Boxes on a raised pallet must not slide back over the mast. Design the outer frame of the load backrest for our indoor stacker; we build 200 trucks a year.

Heights are over the ground with the forks down, and widths from the truck's centreline. The fork blades' top is at 60 mm. The backrest should reach at least 1.1 m above that and be at least 1 m wide. It may not pass 650 mm from the centre or 1500 mm in height.

Two upright plates, 12 mm thick and 50 mm deep, stand with their outer faces at 382 mm. They carry the frame and end at 1352 mm. A flat 4 mm panel is welded across the front later.

On each side a small distance sensor sits on the frame's inner face and looks forward to the load, at 1280 mm high and in the middle of the frame's depth. It has two M5 screws, 13 mm above and below. Boxes lean on the frame; they don't hang from it.

One length of 50 × 10 mm flat bar makes the whole outline. S235 bends easily, and the bar is bent over its 10 mm thickness. Four bends on a simple former replace four mitred and welded corners, and need no press tool.

The frame is 1170 mm wide and its top is at 1362 mm, which is 1.3 m over the blades. The bar's 50 mm equals the depth of the uprights, so the front is flush for the panel. The top run lies on the uprights' ends at 1352 mm.

The bar's two ends turn in at 385 mm high and meet the outer faces of the uprights, so the bottom needs no separate rail. The bends have an inside radius of 50 mm, five times the thickness, and leave no sharp corner beside passers-by.

About 3.4 m of bar weighs 13 kg. Each side has two holes for M5 threads, which the 10 mm thickness can hold.

The model, in build123d:

```python
"""Backrest frame: x across the truck from its centreline, y up from the ground, z along the truck from the middle of the bar's depth."""

import math
from build123d import *

WIDTH = 1170
BAR_HALF = 370
REST_W = 50
REST_T = 10
REST_Z = 385
REST_TOP = 1362
REST_BEND = 55
UPRIGHT = 12
GUARD_SENSOR_Z = 1280
CUT = Mode.SUBTRACT


def both(half):
    """The right half of an outline, and its mirror image after it."""
    return half + [(-p[0], *p[1:]) for p in half[::-1]]


def path(points, close=False):
    """Lines through (x, y) or (x, y, radius), with each such corner rounded."""
    spots, corners = [Vector(*p[:2]) for p in points], []
    for k, (p, spot) in enumerate(zip(points, spots)):
        if len(p) < 3:
            corners.append([spot])
            continue
        a, b = (spots[k - 1] - spot).normalized(), (spots[(k + 1) % len(spots)] - spot).normalized()
        half = math.acos(a.dot(b)) / 2
        corners.append([spot + a * p[2] / math.tan(half), spot + (a + b).normalized() * p[2] * (1 / math.sin(half) - 1), spot + b * p[2] / math.tan(half)])
    edges = []
    for corner, after in zip(corners, corners[1:] + corners[:close]):
        edges += [Edge.make_three_point_arc(*corner)] if len(corner) > 1 else []
        edges += [Edge.make_line(corner[-1], after[0])] if (corner[-1] - after[0]).length > 1e-6 else []
    return Wire(edges)


def outline(points):
    area = sum(a[0] * b[1] - a[1] * b[0] for a, b in zip(points, points[1:] + points[:1]))
    return Face(path(points if area > 0 else points[::-1], True))


def shifted(points, by):
    """An open run of corners, moved to its left."""
    ways = [(Vector(*b[:2]) - Vector(*a[:2])).normalized() for a, b in zip(points, points[1:])]
    out = []
    for p, a, b in zip(points, ways[:1] + ways, ways + ways[-1:]):
        step = Vector(-a.Y - b.Y, a.X + b.X) * by / (1 + a.dot(b))
        out.append((p[0] + step.X, p[1] + step.Y, *(r - by * math.copysign(1, a.cross(b).Z) for r in p[2:])))
    return out


def strip(points, thickness):
    """The section of bent sheet that lies to the left of a run of corners."""
    return outline(points + shifted(points, thickness)[::-1])


def rods(d, z0, z1, points=((0, 0),), mode=Mode.ADD, on=Plane.XY):
    with Locations(*[on.location * Pos(*p, (z0 + z1) / 2) for p in points]):
        Cylinder(d / 2, abs(z1 - z0), mode=mode)


def drill(d, points=((0, 0),), z0=-500, z1=500, on=Plane.XY):
    rods(d, z0, z1, points, CUT, on)


r = REST_BEND + REST_T / 2
with BuildPart() as frame:
    extrude(strip(both([(BAR_HALF + UPRIGHT, REST_Z), (WIDTH / 2, REST_Z, r), (WIDTH / 2, REST_TOP, r)]), REST_T), REST_W / 2, both=True)
    drill(5, [(GUARD_SENSOR_Z + v, 0) for v in (-13, 13)], -WIDTH, WIDTH, Plane.YZ)

result = frame.part
```
